We need a guide for the piston stem of a small air gripper. The hardened stem is 6.47 mm across and slides 5 mm each way, greased. When one finger alone touches the work, the stem leans on the guide with about 240 N.

Take the shoulder in the aluminium body as datum. The seat above it is 11 H7 and 2 mm deep, ending at the cylinder floor. Below the shoulder lies an open 9 mm gland with the stem's O-ring, which your part must close. From above, the piston comes down over it with a recess 11.5 mm across, whose ceiling stops 3.2 mm above the shoulder.

The gripper works up to 60 °C. We build 2,000 a year, each with one guide, and the fitter has a hand press.

Phosphor bronze suits a greased, hardened stem, and a plain ring is quickest turned from bar.

The length is 3 mm: 2 mm sit in the seat and 1 mm stands in the piston's recess, with 0.2 mm left above. After the 0.3 mm chamfers, 2.4 mm bear on the stem, so 240 / (6.5 x 2.4) gives about 15 MPa.

The outside is 11.05 h7. In the 11 H7 seat it is 0.014 to 0.050 mm tight, which holds it without a screw or a ring. Aluminium grows more than bronze, but over 40 degrees that costs only about 0.003 mm.

Pressing squeezes the bore, so I make it 6.52 H7 beforehand, and it closes to about 6.5 mm. Outside and bore are cut in one chucking to keep them concentric. The flat lower face closes the gland.

The part in CadQuery (millimetres):

```python
"""Stem bush."""

import cadquery as cq

EDGE = 0.3  # broken edges and lead-ins
STEM_D = 6.5
BUSH_D, BUSH_LENGTH, BUSH_TIGHT = 11, 3, 0.05  # turned to h7, and pressed onto a shoulder in an H7 seat
BUSH_BORE_D = STEM_D + 0.02  # H7 as bored; the press fit narrows it to the stem's size

result = (
    cq.Workplane("XY")
    .circle((BUSH_D + BUSH_TIGHT) / 2)
    .circle(BUSH_BORE_D / 2)
    .extrude(BUSH_LENGTH)
    .edges("%CIRCLE")
    .chamfer(EDGE)
)
```
